A rubber roller that presses tape on a capstan needs a carriage, 20,000 a year. It runs 12.5 mm fore and aft on a steel deck, guided by two 3 mm headed studs 26.5 mm apart, with 1.2 mm under their heads. From the front stud, positive to the right and rear, the capstan's 5.6 mm tower stands at (-7.7, 2.5), the roller's post at (-10.5, -2.2) when pressed on, and a screw from below ends level with the deck's top at (-0.1, 14.2). A spring at (-12.8, 31.5) pulls rearward with 2.6 N in that position and 5.5 N when released, and a lever 2 to 3.3 mm below the deck's top pushes the carriage forward at (0, 49). The deck has a slot 3.8 mm wide under the riveted end of the roller's post, all along its way, and an opening 6.4 mm wide from (0, 33.1) to (0, 49.9), through which the lever can be reached. Beside the carriage stand a 5.6 mm post at (7, 35.5) and a rail that comes to 15.2 mm left of the front stud. Magnetic tape runs close by.

With 1.2 mm under the stud heads, the carriage is a flat sheet 1.0 mm thick, which leaves 0.2 mm of free height. It is stainless steel: the cut edges slide without rusting, and it has no zinc coating of its own to rub off near the tape.

One slot 3.15 mm wide takes both studs. It runs on between them, so the screw's end, which lies almost on the same line, cannot rub on the sheet if it stands a little proud. Two short slots would leave sheet sliding over it.

A side arm carries the roller's post and is hollowed to clear the capstan's tower. The spring hooks on the same side, only 2.3 mm out of line with the roller, so its pull hardly twists the carriage while the roller is pressed on. When the lever holds it off, the twist puts 5.5 N x 12.8 / 26.5 = 2.7 N sideways on each stud.

At the rear a 5 mm wide tab is bent down through the deck to the lever's level. The stamping is tumbled, since burrs would scrape the deck and drag on the studs.

The model, in CadQuery:

```python
"""Pinch slide, in the whole machine's coordinates: the front stud stands at x = 41.5, y = 85.5, and the deck's top is at z = 7.4."""

from math import atan2, degrees, hypot, sqrt
import cadquery as cq

DECK_TOP = 7.4
ARM_Z = 4.15
SLIDE_T = 1.0
SLIDE_END = 134.6
CAPSTAN = (33.8, 88)
CAPSTAN_D = 3
PINCH_X, PINCH_D, PINCH_STROKE, SLIDE_X, SLIDE_STUDS, SLIDE_Z = 31, 8, 12.5, 41.5, (85.5, 112), DECK_TOP + 0.05
PINCH = (PINCH_X, CAPSTAN[1] - sqrt(((PINCH_D + CAPSTAN_D) / 2) ** 2 - (CAPSTAN[0] - PINCH_X) ** 2))

t, x, hook, root = SLIDE_T, 28.7, 117, SLIDE_END - 2 * SLIDE_T


def at(u, v):
    return cq.Workplane("XY", origin=(u, v, SLIDE_Z))


def rect(u0, u1, v0, v1, r=0):
    plate = at((u0 + u1) / 2, (v0 + v1) / 2).rect(u1 - u0, v1 - v0).extrude(t)
    return plate.edges("|Z").fillet(r) if r else plate


def disc(d, centre):
    return at(*centre).circle(d / 2).extrude(t)


def slot(w, a, b):
    du, dv = b[0] - a[0], b[1] - a[1]
    middle = at((a[0] + b[0]) / 2, (a[1] + b[1]) / 2)
    return middle.slot2D(hypot(du, dv) + w, w, degrees(atan2(dv, du))).extrude(t)


elbow = (PINCH_X + 1, PINCH[1] - 3.4)
slide = (
    rect(SLIDE_X - 3.9, SLIDE_X + 3.9, SLIDE_STUDS[0] - 4.8, root - 2, 1)
    .union(rect(SLIDE_X - 2.5, SLIDE_X + 2.5, root - 3, root))
    .union(slot(5, PINCH, elbow))
    .union(slot(5, elbow, (SLIDE_X - 3, PINCH[1] - 2.6)))
    .cut(disc(6.8, CAPSTAN))  # clears the capstan's tower
    .union(rect(x - 1.9, SLIDE_X, hook - 5, hook, 0.8))
    # for both studs, and the tip of the capstan motor's rear screw
    .cut(slot(3.15, (SLIDE_X, SLIDE_STUDS[0] - 0.8), (SLIDE_X, SLIDE_STUDS[1] + PINCH_STROKE + 0.3)))
    .cut(disc(2, PINCH))
    .cut(disc(1.5, (x + 0.4, hook - 2.3)))
)

# The end turns down, with an inner radius of t
bend_z = SLIDE_Z - t
k = sqrt(0.5)
bend = (
    cq.Workplane("YZ", origin=(SLIDE_X - 2.5, 0, 0))
    .moveTo(root, SLIDE_Z)
    .lineTo(root, SLIDE_Z + t)
    .threePointArc((root + 2 * t * k, bend_z + 2 * t * k), (root + 2 * t, bend_z))
    .lineTo(root + 2 * t, ARM_Z)
    .lineTo(root + t, ARM_Z)
    .lineTo(root + t, bend_z)
    .threePointArc((root + t * k, bend_z + t * k), (root, SLIDE_Z))
    .close()
    .extrude(5)
)

result = slide.union(bend)
```
